Left side member of a loader's rear frame, 120 a year. Millimetres: x aft of the steering hinge, z above floor.

It runs from x 330 to 5,575, outer face 550 off centre. Prying bends it with 300 kNm.

- Deck seat z 2,050 to x 4,400, M12 bolts at x 1,400, 1,620, 2,600, 3,480, 4,340. Tail deck underside 1,080 from x 4,660.
- Belly z 450; side pan 560 from x 2,900, rising to 690 at 4,610; tail floor's top 710 from there.
- Axle tube, 300 diameter, at (1,875, 965), rocks 8°.
- Welded on: outside, the wheel arch, 12 thick, its rear face running from (2,845, 1,580) to (2,585, 1,965); inside, an engine mount bracket, x 3,350–3,610, z 910–950.
- M12 units outside: air cleaner (3,220, 1,830), ±200 × ±190; cabinet (3,320, 1,375), ±325 × ±170; brake charger (3,140, 760), ±170 × ±70; pump (3,450, 760), ±80 × ±70.
- Passing through: foot box to x 470, z 1,160–1,725; hoses near (2,785, 1,850), (2,985, 965), (3,620, 990), (4,040, 1,812); cables near (590, 1,035), and x 3,080–3,560 at z 1,090.

One flat plate can be side member, engine bay wall and mounting panel at once, so I cut it from 40 mm S355 by plasma, then drill and tap it.

Under that bending the weakest place is over the axle. The notch there is 550 wide and stops at z 1,240, which leaves 810 mm of depth. 300 kNm on 40 × 810 mm gives 69 MPa. The notch's upper corners are rounded at 60, because the bending peaks there.

Towards the tail the top edge slopes down to the tail deck, and the lower edge steps up to the side pan. The units outside bolt into threads through the 40 mm, so nobody has to reach a nut beside the engine.

Hoses and cables get rounded windows larger than their bundles, so that ends with fittings pass. The cable slot is stepped to take the low hose at its rear end as well. The front edge is open for the foot box, with 10 to 20 mm round it.

Two openings take their shape from what is welded to the plate. The front edge of the hose window slopes from (2,815, 1,650) to (2,615, 1,950), some 15 mm behind the wheel arch, which leaves room for the arch's weld; all its corners are rounded at 30. A rectangular window from x 2,640 would run across the arch: it would leave a gap of about 140 × 210 mm through which the tyre throws mud and stones at the hoses, and break the arch's weld for 280 mm. The low end of the cable slot has its floor at z 960, 10 mm above the engine mount bracket. At 940 it would take away some 50 mm of the bracket's upper weld.

The part in build123d (millimetres):

```python
"""Left rail."""

import math
from build123d import *

AXLE_X = 1875
FRAME_Z = 450
RAIL_Y, RAIL_T, RAIL_X, RAIL_TOP, NOTCH_W, NOTCH_Z = 510, 40, 330, 2050, 550, 1240
SKIRT_Z = 690
PAN_Z = 560
TAIL_DECK_Z = 1080
CORNER_X = 4610
TAIL_X = 5600
PAN_END = 4380
BUMPER_T = 25
BAR_X = (1620, 2600, 3480, 4340)
BAND_START = 4400
CAB_Z = 1190
CAB_FLOOR_T = 30
FOOT_BOX = (160, 470, -320, 1490)
SHIN_ROOM = (-430, 1725)  # from this y, the foot box's roof rises to this height on the inner wall
PLENUM = 100
CABINET = (3020, 3620, 1150, 1600, 150)


def side(y):
    """The upright plane along the machine at y: x to the tail, y up, z to the left."""
    return Plane((0, y, 0), (1, 0, 0), (0, -1, 0)).location


def level(z):
    return Pos(0, 0, z)


def grid(xs, ys):
    return [(x, y) for x in xs for y in ys]


def spots(place, points, z=0):
    return [place * Pos(*p, z) for p in points]


def rounding(before, corner, after, radius):
    """Start, middle and end of the arc that rounds a corner."""
    a, b = (before - corner).normalized(), (after - corner).normalized()
    half = math.radians(a.get_angle(b)) / 2
    return corner + a * (radius / math.tan(half)), corner + (a + b).normalized() * (radius / math.sin(half) - radius), corner + b * (radius / math.tan(half))


def joined(arcs, closed):
    edges = [Edge.make_three_point_arc(*arc) for arc in arcs if len(arc) == 3]
    return Wire(edges + [Edge.make_line(a[-1], b[0]) for a, b in zip(arcs, arcs[1:] + arcs[:closed]) if (a[-1] - b[0]).length > 1e-5])


def outline(*corners):
    points = [Vector(c[:2]) for c in corners]
    face = Face(joined([rounding(points[k - 1], p, points[(k + 1) % len(points)], c[2]) if c[2:] and c[2] else (p,)
        for k, (c, p) in enumerate(zip(corners, points))], True))
    return face if face.normal_at().Z > 0 else -face


def window(x0, x1, y0, y1, r=0, grow=0):
    return outline(*((x, y, r) for x, y in ((x0 - grow, y0 - grow), (x1 + grow, y0 - grow), (x1 + grow, y1 + grow), (x0 - grow, y1 + grow))))


def disc(d, at=(0, 0)):
    return Face(Wire.make_circle(d / 2, Plane((*at, 0))))


def pad(plane, height, *shapes):
    extrude([plane * s for s in shapes], height)


def cut(plane, depth, *shapes):
    extrude([plane * s for s in shapes], depth, mode=Mode.SUBTRACT)


def drill(places, d, depth, start=0):
    """Holes under bolts at these places, from start to depth below their heads."""
    extrude([p * level(-start) * disc(d) for p in places], start - depth, mode=Mode.SUBTRACT)


RAIL_OUT = RAIL_Y + RAIL_T
RAIL_BOLTS_Y = (-RAIL_Y - RAIL_T / 2, RAIL_Y + RAIL_T / 2)
TOP_BOLTS, BAR_BOLTS = grid((600, 1000), RAIL_BOLTS_Y[1:]) + grid((1400,), RAIL_BOLTS_Y), grid(BAR_X, RAIL_BOLTS_Y)
LEFT_BAY = side(-RAIL_OUT)
AIR_CLEANER = LEFT_BAY * Pos(3220, 1830)
BRAKE_CHARGER, RELEASE_PUMP, BRAKE_HOSES = LEFT_BAY * Pos(3140, 760), LEFT_BAY * Pos(3450, 760), (2985, 965)
CABINET_AT = LEFT_BAY * Pos(sum(CABINET[:2]) / 2, sum(CABINET[2:4]) / 2)
FEET = {"valve": grid((-170, 170), (-150, 150)), "block": grid((-80, 80), (-70, 70)), "module": grid((-125, 125), (0,)), "small": grid((-35, 35), (0,)),
    "accumulator": grid((-115, 115), (-150, 150)),
        "filter": grid((-85, 85), (110,)), "cleaner": grid((-200, 200), (-190, 190)), "cabinet": grid((-325, 325), (-170, 170)), "battery": grid((-285, 285), (0,)),
        "exhaust": grid((-250, 250), (-290, 290)),
        "grease": grid((-130, 130), (0,)), "radiator": grid((-135, 135 + PLENUM), (-700, 700)), "seat": grid((-120, 120), (-130, 130)), "console": grid((-230, 230), (0,)),
        "pedals": grid((-80, 80), (-95,)), "conditioner": grid((-150, 150), (-210, 210)),
        "fuse": grid((-75, 75), (0,)), "scanner": grid((0,), (-85, 85)), "aerial": grid((-55, 55), (0,)),
        "charger": grid((-170, 170), (-70, 70)), "strainer": ((-50, 50), (50, -50)), "alarm": grid((-65, 65), (0,)), "extinguisher": grid((0,), (-280, 280))}
FOOT_PLATE = 10


def feet(kind, *places):
    return [b for p in places for b in spots(p, FEET[kind], FOOT_PLATE)]


def rail_blank(face):
    x0, x1 = AXLE_X - NOTCH_W / 2, AXLE_X + NOTCH_W / 2
    pad(face, -RAIL_T, outline((RAIL_X, FRAME_Z), (x0 - 60, FRAME_Z, 40), (x0, NOTCH_Z, 60), (x1, NOTCH_Z, 60), (x1 + 60, FRAME_Z, 40), (2650, FRAME_Z, 100),
        (2900, PAN_Z), (PAN_END, PAN_Z), (CORNER_X, SKIRT_Z + 20),
                               (TAIL_X - BUMPER_T, SKIRT_Z + 20), (TAIL_X - BUMPER_T, TAIL_DECK_Z), (4660, TAIL_DECK_Z), (4660, 1400, 100), (BAND_START, RAIL_TOP, 10),
                               (RAIL_X, RAIL_TOP)))
    cut(face, -RAIL_T, window(3760, 4280, 1400, 1930, 100))
    drill(spots(level(RAIL_TOP), TOP_BOLTS + BAR_BOLTS), 12, 28)


with BuildPart() as part:
    rail_blank(LEFT_BAY)
    # The hose window slopes behind the wheel arch, and the cable slot's low end stays above the engine mount bracket
    cut(LEFT_BAY, -RAIL_T, outline((2815, 1650, 30), (2900, 1650, 30), (2900, 1950, 30), (2615, 1950, 30)), window(560, 780, 960, 1100, 60),
        outline((3040, 1055, 30), (3540, 1055, 20), (3540, 960, 50), (3680, 960, 50), (3680, 1125, 30), (3040, 1125, 30)))
    cut(LEFT_BAY, -RAIL_T, window(RAIL_X - 50, FOOT_BOX[1] + 20, CAB_Z - CAB_FLOOR_T - 20, SHIN_ROOM[1] + 10, 20))
    cut(LEFT_BAY, -RAIL_T, disc(110, BRAKE_HOSES))
    drill(feet("cleaner", AIR_CLEANER) + feet("cabinet", CABINET_AT) + feet("charger", BRAKE_CHARGER) + feet("block", RELEASE_PUMP), 12, FOOT_PLATE + RAIL_T)

result = part.part
```
